This is the pressure-holding housing of a small acid shut-off valve, 5,000 a year, joining two 3.18 ± 0.05 mm tubes in a straight line. A PTFE plug turns in it about a vertical axis and must seal by its own tightness: its shank is 8.10 +0.03/0 mm with a 0.4 mm root radius, its 12.7 mm shoulder rests on top, its 2.4 mm flow hole lies 5.7 mm below that shoulder, and a 10 mm retaining ring has its upper face 11.5 mm below the shoulder, with 0.1 mm of end play. Each tube is held by a 3/8-24 UNF nut, 11 mm deep inside and 13.5 mm long, with a 3.5 mm long ferrule on its end wall, 4.35 mm across the nose and widening 13° per side; the nose must seat 1.2 mm before that wall lands. The line carries 3 bar at 50 °C, stuck plugs put in 0.6 N·m, and the length over the nuts may reach 60 mm.

Strong acids and a complex hollow shape point to PFA, which can be injection moulded where PTFE can't. The mould parts through the arms, so its halves form the outside threads, and side cores form the ports.

The barrel is 11.4 mm tall, which leaves the ring its end play. Its bore is cut to 8 H7 after moulding, 0.085 to 0.13 mm under the shank, because draft would taper it by about as much. A 0.4 mm chamfer clears the plug's root radius. The wall is 2.6 mm.

Each arm has a 2.4 mm passage, then a 3.35 mm socket 6 mm deep, whose floor stops the tube. The ferrule seat is a 40° cone, steeper than the ferrule's 26°, so the nose touches first. Its mouth opens to 6.4 mm to clear the ferrule's root. Necks of 6.5 mm keep the walls near 2 mm, but they are weak in bending, so a stuck plug is freed with the barrel held.

The part in CadQuery (millimetres):

```python
"""Body. The origin is where the flow axis crosses the plug's axis; the plug's shoulder rests at z = 5.7."""

from math import radians, tan
import cadquery as cq

DRAFT = 0.6  # degrees, on moulded faces
EDGE = 0.3
ORIFICE_D = 2.4
TUBE_D = 3.35  # sliding fit for 1/8 in (3.18 +-0.05 mm) OD fluoropolymer tube
THREAD_D, PITCH = 9.525, 1.058  # 3/8-24 UNF
THREAD_CHAMFER = 0.7
SOCKET_L = 6  # its floor stops the tube
SEAT_ANGLE = 20  # 40 degree cone that closes the ferrule
SNUG = 0.15  # the ferrule is pressed this far into its seat
NIP_TURN = 360  # degrees more grip the tube, take up creep and bring the nut's end wall onto the arm
BARREL_D, BARREL_H = 13.2, 11.4
BORE_D = 8  # fine-bored H7
NECK_D, NECK_END, NECK_FILLET, NECK_BLEND = 6.5, 11.2, 0.4, 1
SEAM_H = 0.1  # parting seam along the necks
ARM_END = 23.3
SHOULDER_R = 0.4  # root of the shank, cleared by the bore's chamfer
NUT_L = 13.5
END_WALL = 2.5
FERRULE_L = 3.5
FERRULE_TIP_D = 4.35


def rise(length, angle=DRAFT):
    return length * tan(radians(angle))


THREAD_X = NECK_END + (THREAD_D - NECK_D) / 2
NUT_DEPTH = NUT_L - END_WALL
FERRULE_Z = NUT_DEPTH - FERRULE_L
NUT_X = ARM_END + PITCH * NIP_TURN / 360 - NUT_DEPTH
SEAT_R = TUBE_D / 2 + rise(SOCKET_L)
SEAT_X = NUT_X + FERRULE_Z + SNUG - (FERRULE_TIP_D / 2 - SEAT_R) / rise(1, SEAT_ANGLE)
SEAT_L, SOCKET_X = ARM_END - SEAT_X, SEAT_X - SOCKET_L


def port():
    """The room in the arm along +X: passage, tube socket and ferrule seat, whose mouth clears the ferrule's root."""
    mouth_r = SEAT_R + rise(SEAT_L - EDGE, SEAT_ANGLE)
    return (
        cq.Workplane("XZ")
        .polyline([(0, 0), (ARM_END, 0), (ARM_END, mouth_r + EDGE), (ARM_END - EDGE, mouth_r), (SEAT_X, SEAT_R),
                   (SOCKET_X, TUBE_D / 2), (SOCKET_X, ORIFICE_D / 2 + rise(SOCKET_X - BORE_D / 2)),
                   (0, ORIFICE_D / 2 - rise(BORE_D / 2))])
        .close()
        .revolve(360, (0, 0, 0), (1, 0, 0))
    )


def body_outside():
    """The barrel with its two necked, threaded arms, still solid."""
    end_r, top = BARREL_D / 2 - rise(BARREL_H / 2), BARREL_H / 2
    barrel = (
        cq.Workplane("YZ")
        .polyline([(0, -top), (end_r, -top), (BARREL_D / 2, 0), (end_r, top), (0, top)])
        .close()
        .revolve(360, (0, 0, 0), (0, 1, 0))
        .faces("|Z").edges().fillet(EDGE)
    )
    arm = [(ARM_END, 0), (ARM_END, THREAD_D / 2 - THREAD_CHAMFER), (ARM_END - THREAD_CHAMFER, THREAD_D / 2),
           (THREAD_X, THREAD_D / 2), (NECK_END, NECK_D / 2)]
    arms = (
        cq.Workplane("XZ")
        .polyline(arm + [(-x, r) for x, r in reversed(arm)])
        .close()
        .revolve(360, (0, 0, 0), (1, 0, 0))
        .edges(cq.selectors.RadiusNthSelector(0)).fillet(NECK_BLEND)
    )
    seams = (
        cq.Workplane("YZ")
        .pushPoints([(NECK_D / 2 - SEAM_H, 0), (SEAM_H - NECK_D / 2, 0)])
        .polygon(4, 4 * SEAM_H)
        .extrude(THREAD_X, both=True)
    )
    return (
        barrel.union(arms)
        .edges().filter(lambda e: e.geomType() == "BSPLINE").fillet(NECK_FILLET)
        .union(seams)
    )


outside, room = body_outside(), port()
body = (
    outside
    .faces(">Z").workplane(origin=(0, 0, 0)).hole(BORE_D)
    .faces("|Z").edges(cq.selectors.RadiusNthSelector(0)).chamfer(SHOULDER_R)
    .cut(room)
    .cut(room.rotate((0, 0, 0), (0, 0, 1), 180))
)

result = body
```
